This door closes the back of a toy robot over three AA cells and continues the torso's skin. Heights are from the bay's lower edge, depths rearward from the torso's seam, x from the centre line to the robot's left, in mm.

- Opening at the skin: 55 wide, 44 high. The skin is 31.5 deep at the middle; ribs support the door 1.65 below it. The cells' backs are at 27.4.
- Above the opening: two slots at x ±15, 5.6 wide and 2.5 high, behind the 1.7 shell.
- Below it: a notch 8.6 wide between shoulders. Their tops are 5.5 below the edge, their inner faces 25.4 deep.
- M2 insert at x −13.5, 3.6 below the edge, its mouth 20.4 deep; the torso's seat there is 24 deep. The screw has a 4 mm head, then a waist 1.5 across and 5.2 long, then 2.8 of thread.
- Opening takes a tool, and the undone screw stays in the door.
- 200,000 a year.

The door has to hold three cells in a fall, yet come off and go back many times without losing its screw. I mould it in ABS, 1.6 mm thick, which leaves 2.5 mm over the cells at the middle.

Two tongues, 4.8 wide, reach about 1.5 mm up behind the shell and carry the top edge. At the bottom a U-shaped spring, 1.3 thick, stands behind a finger pad. A barb on each side of it catches 1.2 mm behind a shoulder. I estimate 3 N to release it, to be tested. The spring narrows toward its nose, so the blade of the mould inside it shuts off on a taper.

The screw's hole is 1.7 mm: the 1.5 waist slides in it, the 2.0 thread doesn't. The screw is driven through once. Undone, its 2.8 mm of thread lies free in the 3.6 mm between insert and door, so the door lifts off with its screw.

The model, in FreeCAD:

```python
"""Battery door. Its z is the height from the floor that the robot stands on; the bay's lower edge is at z = 76.3."""

import math
import FreeCAD as App
import Part
from FreeCAD import Vector

WALL, DRAFT = 1.7, 0.8
SHUT_OFF = 3.5  # the lean of a window's edges, beyond which the mould's halves shut on each other
WELL_D = 4.8
LINE_DEPTH = 0.35
TORSO = ((51, 7, 8, 8, 2, 2), (52, 13.5, 14, 13, 2.1, 2.1), (55, 21, 21, 19.5, 2.2, 2.3), (60, 26.5, 26, 24, 2.4, 2.6), (65.5, 29, 28.3, 26.3, 2.5, 3),
         (70, 31, 29.8, 27.6, 2.5, 3.3), (75, 34.3, 31.5, 29.7, 2.5, 4), (84, 37, 32.3, 31.4, 2.5, 4.3), (94, 37.8, 32.3, 31.5, 2.5, 4.2), (104, 38, 32.3, 31.5, 2.5, 4),
         (114, 38, 32, 31.5, 2.5, 4), (120, 38, 30.8, 31.5, 2.5, 4), (124, 38, 28.9, 31.5, 2.5, 4), (127, 38, 26.5, 31.5, 2.5, 4), (131, 38, 21.5, 31.5, 2.5, 4))
WAIST_LINE_Z = 82.0
BAY_Z = 98.2
BAY_HALF_W = 27.3
BAY_HALF_H = 21.9
BAY_CORNER_R = 1.5
DOOR_T, DOOR_SCREW, DOOR_SEAT_Y, DOOR_TONGUE_X, LATCH_HALF, LATCH_Z, PAD_HALF, PAD_FOOT = 1.6, (-13.5, 72.7), 24.0, 15.0, 5.5, 70.9, 3.8, 67.1
LATCH_T = 1.3
LATCH_NOSE_Y = 15.5
LATCH_CATCH_Y = 25.4
LATCH_BARB = 1.35
KEEPER_D = 1.7
BAY_TOP, BAY_BOTTOM = BAY_Z + BAY_HALF_H, BAY_Z - BAY_HALF_H
SLOPE = math.tan(math.radians(DRAFT))
SHUT_SLOPE = math.tan(math.radians(SHUT_OFF))


def slab(x0, x1, y0, y1, z0, z1):
    return Part.makeBox(x1 - x0, y1 - y0, z1 - z0, Vector(x0, y0, z0))


def post(d, at, tip, root, grow=SLOPE):
    """A boss or core pin along y at (x, z), d across at its tip."""
    start, way, length = Vector(at[0], tip, at[1]), Vector(0, 1, 0), root - tip
    if grow:
        return Part.makeCone(d / 2, d / 2 + grow * length, length, start, way)
    return Part.makeCylinder(d / 2, length, start, way)


def extruded(points, way):
    """A polygon drawn along a vector."""
    return Part.Face(Part.makePolygon([*points, points[0]])).extrude(way)


def across(points, half_w):
    """An outline (y, z), drawn by half_w to each side of x = 0."""
    return extruded([Vector(-half_w, y, z) for y, z in points], Vector(2 * half_w, 0, 0))


def rib(x0, x1, z0, z1, tip, root):
    """A rectangle drawn along y from tip to root with draft."""
    by = SLOPE * abs(root - tip)
    a, b = (x0, x1, z0, z1), (x0 - by, x1 + by, z0 - by, z1 + by)
    if tip > root:
        tip, root, a, b = root, tip, b, a
    return Part.makeWedge(a[0], tip, a[2], b[2], b[0], a[1], root, a[3], b[3], b[1])


def panel(half_w, z0, z1, r, tip, root):
    """A drafted rectangle with round corners, along y."""
    def wire(y):
        by = SLOPE * abs(y - tip)
        w, lo, hi, c = half_w + by, z0 - by, z1 + by, r + by
        k = c * (1 - math.sqrt(0.5))

        def line(*ends):
            return Part.LineSegment(*(Vector(x, y, z) for x, z in ends)).toShape()

        def arc(*spots):
            return Part.Arc(*(Vector(x, y, z) for x, z in spots)).toShape()

        return Part.Wire([
            line((c - w, lo), (w - c, lo)),
            arc((w - c, lo), (w - k, lo + k), (w, lo + c)),
            line((w, lo + c), (w, hi - c)),
            arc((w, hi - c), (w - k, hi - k), (w - c, hi)),
            line((w - c, hi), (c - w, hi)),
            arc((c - w, hi), (k - w, hi - k), (-w, hi - c)),
            line((-w, hi - c), (-w, lo + c)),
            arc((-w, lo + c), (k - w, lo + k), (c - w, lo)),
        ])

    return Part.makeLoft([wire(tip), wire(root)], True, True)


def spline(points, start, end):
    """A cubic curve through points at parameters 0, 1, 2 and so on, with exact derivatives at its ends."""
    last = len(points) - 1
    c, d = [0.0], [start]
    for a, b in zip(points, points[2:]):
        c.append(1 / (4 - c[-1]))
        d.append(((b - a) * 3 - d[-1]) * c[-1])
    slopes = [end]
    for f, v in zip(reversed(c), reversed(d)):
        slopes = [v - slopes[0] * f, *slopes]
    after = [p + m * (1 / 3) for p, m in zip(points, slopes)]
    before = [p - m * (1 / 3) for p, m in zip(points, slopes)]
    poles = [points[0], after[0], *(after[i] * 2 - before[i + 1] for i in range(1, last)), before[-1], points[-1]]
    curve = Part.BSplineCurve()
    curve.buildFromPolesMultsKnots(poles, [4] + [1] * (last - 1) + [4], [float(k) for k in range(last + 1)], False, 3)
    return curve.toShape()


def section(z, lo, hi, deep, full, lean, side):
    """Half a rounded outline at height z, from lo to hi in x. It starts 1 behind the seam and leans in for draft."""
    mid, half, high = (lo + hi) / 2, (hi - lo) / 2, deep + 1
    lean = min(lean * high, 0.5 * half)
    turns = [k * math.pi / 400 for k in range(401)]
    rise = [abs(math.sin(t)) ** (2 / full) if 0 < k < 400 else 0 for k, t in enumerate(turns)]
    fine = [Vector(mid + (half - lean * r) * math.copysign(abs(math.cos(t)) ** (2 / full), math.cos(t)), side * (high * r - 1), z) for t, r in zip(turns, rise)]
    run = [0.0]
    for a, b in zip(fine, fine[1:]):
        run.append(run[-1] + (b - a).Length)
    points = [fine[0]]
    for k in range(1, 14):
        s = run[-1] * k / 14
        i = next(j for j, length in enumerate(run) if length > s) - 1
        points.append(fine[i] + (fine[i + 1] - fine[i]) * ((s - run[i]) / (run[i + 1] - run[i])))
    points.append(fine[-1])
    ways = [Vector(-lean, way * side * high, 0).normalize() * (run[-1] / 14) for way in (1, -1)]
    return Part.Wire([spline(points, *ways), Part.LineSegment(fine[-1], fine[0]).toShape()])


def even(rows, count):
    """Rows at even steps, on curves that pass through the given ones without overshoot."""
    steps = [math.hypot(b[0] - a[0], max(abs(v - u) for u, v in zip(a[1:5], b[1:5]))) for a, b in zip(rows, rows[1:])]
    rates = [[(v - u) / h for u, v in zip(a, b)] for a, b, h in zip(rows, rows[1:], steps)]
    slopes = [rates[0], *([2 * p * q / (p + q) if p * q > 0 else 0 for p, q in zip(a, b)] for a, b in zip(rates, rates[1:])), rates[-1]]
    out = []
    for i in range(count):
        s, k = i * sum(steps) / (count - 1), 0
        while k < len(steps) - 1 and s > steps[k]:
            s, k = s - steps[k], k + 1
        t, h = s / steps[k], steps[k]
        out.append([(1 + 2 * t) * (1 - t) ** 2 * a + t * (1 - t) ** 2 * h * p + t * t * (3 - 2 * t) * b + t * t * (t - 1) * h * q
                    for a, b, p, q in zip(rows[k], rows[k + 1], slopes[k], slopes[k + 1])])
    return out


def sculpted(rows, side, wall, count):
    """The half of a smooth body on one side of y = 0, `wall` inside its skin. Its rows are symmetric."""
    rows, wires, own = even([(r[0], -r[1], *r[1:]) for r in rows], count), [], side > 0
    for k, row in enumerate(rows):
        a, b = rows[max(k - 1, 0)], rows[min(k + 1, count - 1)]
        tilts = [math.atan2(way * (b[i] - a[i]), b[0] - a[0]) for i, way in ((1, -1), (2, 1), (3 + own, 1))]
        mean = sum(tilts) / 3
        back = [wall * (math.cos(t) + (math.sin(t) - math.sin(mean)) * math.tan(t)) for t in tilts]
        lean = 0.022 * min(1 / math.cos(mean), 4)
        wires.append(section(row[0] + wall * math.sin(mean), row[1] + back[0], row[2] - back[1], row[3 + own] - back[2], row[5 + own], lean, side))
    return Part.makeLoft(wires, True, False, False, 8)


def waist_line():
    """The panel line across the back and the door."""
    return rib(-45, 45, WAIST_LINE_Z - 0.4, WAIST_LINE_Z + 0.4, 1.5, 40).cut(sculpted(TORSO, 1, LINE_DEPTH, 24))


def door_lug(tip):
    """The lug round the door's screw."""
    x, z = DOOR_SCREW
    return post(7.4, DOOR_SCREW, tip, 36).fuse(rib(x - 3.4, x + 3.4, z, BAY_BOTTOM + 1.2, tip, 36))


def latch_plan():
    """The latch's spring, seen from above."""
    # From its barbs it narrows toward its nose by the lean of a shut-off
    start = LATCH_CATCH_Y - 0.5
    half = ((PAD_HALF, 60), (PAD_HALF, start), (PAD_HALF - (start - 10) * SHUT_SLOPE, 10))
    points = [*half, *((-x, y) for x, y in reversed(half))]
    return extruded([Vector(x, y, PAD_FOOT - 2) for x, y in points], Vector(0, 0, 20))


def make_battery_door():
    skin, under, top, bottom = sculpted(TORSO, 1, 0.0, 24), sculpted(TORSO, 1, WALL + 0.15, 24), BAY_TOP - 0.05, BAY_BOTTOM + 0.05
    # Its top edge lies close under the shell, so that the latch can't be lifted off its shoulders
    door = panel(BAY_HALF_W - 0.1, bottom + 0.1, top + 0.1, BAY_CORNER_R, 33, 20)
    door = door.cut(sculpted(TORSO, 1, DOOR_T, 24)).cut(waist_line())
    door = door.fuse(door_lug(DOOR_SEAT_Y)).common(skin).removeSplitter()
    # Two tongues go under the shell at the top
    for s in (1, -1):
        x = s * DOOR_TONGUE_X
        door = door.fuse(slab(x - 2.5, x + 2.5, 27.9, 30.2, top - 2, top + 0.08))
        door = door.fuse(slab(x - 2.4, x + 2.4, 27.9, 33, top - 1, top + 1.6).common(under))
    # The latch is a U-shaped spring behind a finger pad; about 3 N lift the barb at each side by 1.2
    nose, crook, catch, tip, leg = LATCH_NOSE_Y, LATCH_NOSE_Y + LATCH_T, LATCH_CATCH_Y - 0.15, LATCH_Z - LATCH_BARB, LATCH_Z + 0.3 + LATCH_T
    spring = across([(29.3, bottom + 1.4), (27.4, bottom + 1.3), (25, bottom - 0.05), (nose, bottom - 0.2), (nose, leg - LATCH_T + 0.15), (22, leg - LATCH_T), (catch - 0.6, tip), (27.6, tip - 0.1),
                     (27.6, leg), (crook, leg + 0.15), (crook, bottom - 0.2 - LATCH_T), (29.3, bottom - LATCH_T)], PAD_HALF + 1)
    door = door.fuse(spring.common(latch_plan()))
    barbs = across([(21, leg), (21, leg - 0.65), (catch - 0.6, tip), (catch, tip - 0.02), (catch, leg - 0.06)], LATCH_HALF - 0.2)
    door = door.fuse(barbs)
    door = door.fuse(rib(0.05 - PAD_HALF, PAD_HALF - 0.05, PAD_FOOT, leg - 0.1, 28.8, 27.2)).removeSplitter()
    door = door.cut(post(KEEPER_D, DOOR_SCREW, 20, 30, 0)).cut(post(WELL_D, DOOR_SCREW, DOOR_SEAT_Y + DOOR_T, 36))
    return door.removeSplitter()


result = make_battery_door()
Part.show(result)
```
